The electronics of a small aircraft slide into its 66.4 mm bore on one carrier. Stations count aft from the floor of a fork at the front; sides from the middle.

- Supports: the fork, 14 mm wide with a 1.9 mm gap that flares to 9.9 mm at its mouth; rails at 187 to 235, with a slot 60.8 x 1.9 mm; M3 threads at 182 (±26.5) and 295 (±10).
- M3 equipment holes: power board at 113 (±18, ±26 lengthwise); flight controller at 269 (30.5 mm square).
- Fuse underneath at 68: M5 studs at ±15, body 16 x 12 mm.
- Tied down: regulator, 15 mm wide, at 37; battery leads, 6.8 mm wide, at 185.
- Battery leads rise to the board 15.5 mm right, at 106 and 122.
- Two 1.5 mm ribs at ±22.2, with 10 mm tabs at 45, 89, 149, 203, 247 and 287.
- Load: about 0.1 kg at 3 g. Three a year.

Live fuse studs and a power board sit on this part, so it should insulate. Phenolic laminate does, and 1.5 mm runs in the 1.9 mm slots with 0.4 mm to spare in height. Everything is a flat outline with holes, so one laser cut makes it. The laser chars phenolic, and char conducts, so the edges of the stud holes and windows are sanded clean.

The plate is 300 mm long. Its front is a 20 mm tongue that finds the fork blind. It widens to 50 mm for the equipment and to 60 mm only at the rails, so it slides freely until the last stretch.

An 18 x 15 mm window lies over the fuse's body. Another, 11 x 40 mm, lets the battery leads reach the board directly from below. Pairs of 7 x 2 mm slots take the ties. Alone, the plate would be limp between fork and screws, so it has twelve slots, 1.7 x 10.8 mm, for the ribs' tabs. The outline's corners have 2 mm fillets, the windows' 3 mm.

CAD program (CadQuery, mm):

```python
"""Tray. x points left, y aft and z up, from the middle of the front edge's underside; that edge lies 1 mm aft of the fork's floor.
The stations in the constants count from the aircraft's nose, so they are 147 mm more than the brief's."""

import cadquery as cq

SLIP = 0.2  # the ribs' tabs get half of this a side in thickness, and twice this at each end
M3_CLEAR = 3.4
M5_CLEAR = 5.3
BOSS_D = 8
JOINT_Y = 358
COUPLER_HALF = 24
TRAY_FROM = 148
TRAY_TO = 446
TRAY_T = 1.5
TRAY_W = 50
TRAY_RAIL_W = 60
TRAY_SCREW_X, TRAY_SCREW_Y, TONGUE_W, TONGUE_L = 26.5, 329, 20, 30
BEAM_SCREW_X = 10
BEAM_Y = TRAY_TO - BOSS_D / 2
STIFFENER_X = 22.2
STIFFENER_TAB = 10
STIFFENER_TABS = (192, 236, 296, 350, 394, 434)
BOARD_Y = 260
BOARD_HOLES = [(x, y) for x in (-18, 18) for y in (-26, 26)]
INLET_PLUS = (-15.5, -7)
BEC_Y = 184
BEC_W = 15
PILOT_Y = 416
PILOT_PITCH = 30.5
PILOT_HOLES = [(x * PILOT_PITCH / 2, y * PILOT_PITCH / 2) for x in (-1, 1) for y in (-1, 1)]
FUSE_Y = 215
FUSE_PITCH = 30
FUSE_BODY = (16, 12, 8)
SUPPLY_D, GRIP_Y = 3.4, 332  # the tie that takes the pull of the battery leads
TIE_T = 1
TRAY_FIXINGS = [(side * x, y) for x, y in ((TRAY_SCREW_X, TRAY_SCREW_Y), (BEAM_SCREW_X, BEAM_Y)) for side in (-1, 1)]
FUSE_STUDS = [(side * FUSE_PITCH / 2, FUSE_Y) for side in (-1, 1)]
TRAY_HOLES = [*[(x, BOARD_Y + y) for x, y in BOARD_HOLES], *[(x, PILOT_Y + y) for x, y in PILOT_HOLES], *TRAY_FIXINGS]
TRAY_WINDOWS = [(0, FUSE_Y, FUSE_BODY[0] + 2, FUSE_BODY[1] + 3), (INLET_PLUS[0] + 2, BOARD_Y, 11, 40)]  # over the fuse; for the battery leads: x, station, width, length
STIFFENER_FROM = TRAY_FROM + TONGUE_L

edge = [(TONGUE_W / 2, TRAY_FROM), (TONGUE_W / 2, TRAY_FROM + 8), (TRAY_W / 2, STIFFENER_FROM - 2), (TRAY_W / 2, TRAY_SCREW_Y - 14), (TRAY_RAIL_W / 2, TRAY_SCREW_Y - 5), (TRAY_RAIL_W / 2, JOINT_Y + COUPLER_HALF), (TRAY_W / 2, JOINT_Y + COUPLER_HALF + 14), (TRAY_W / 2, TRAY_TO + 2)]
stations = cq.Workplane("XY", origin=(0, -TRAY_FROM, 0))

tray = stations.polyline(edge + [(-x, y) for x, y in edge[::-1]]).close().extrude(TRAY_T).edges("|Z").fillet(2)
tray = tray.cut(stations.pushPoints(TRAY_HOLES).circle(M3_CLEAR / 2).extrude(TRAY_T))
for x, y, width, length in TRAY_WINDOWS:
    tray = tray.cut(stations.center(x, y).rect(width, length).extrude(TRAY_T).edges("|Z").fillet(3))
ties = [(side * (half + TIE_T / 2), y) for side in (-1, 1) for half, y in ((BEC_W / 2, BEC_Y), (SUPPLY_D, GRIP_Y))]
tray = tray.cut(stations.pushPoints(ties).slot2D(7, 2, 90).extrude(TRAY_T))
tabs = [(side * STIFFENER_X, y) for side in (-1, 1) for y in STIFFENER_TABS]
tray = tray.cut(
    stations.pushPoints(tabs)
    .rect(TRAY_T + SLIP, STIFFENER_TAB + 4 * SLIP)
    .extrude(TRAY_T)
    .edges("|Z")
    .fillet(SLIP)
)
tray = tray.cut(stations.pushPoints(FUSE_STUDS).circle(M5_CLEAR / 2).extrude(TRAY_T))

result = tray
```
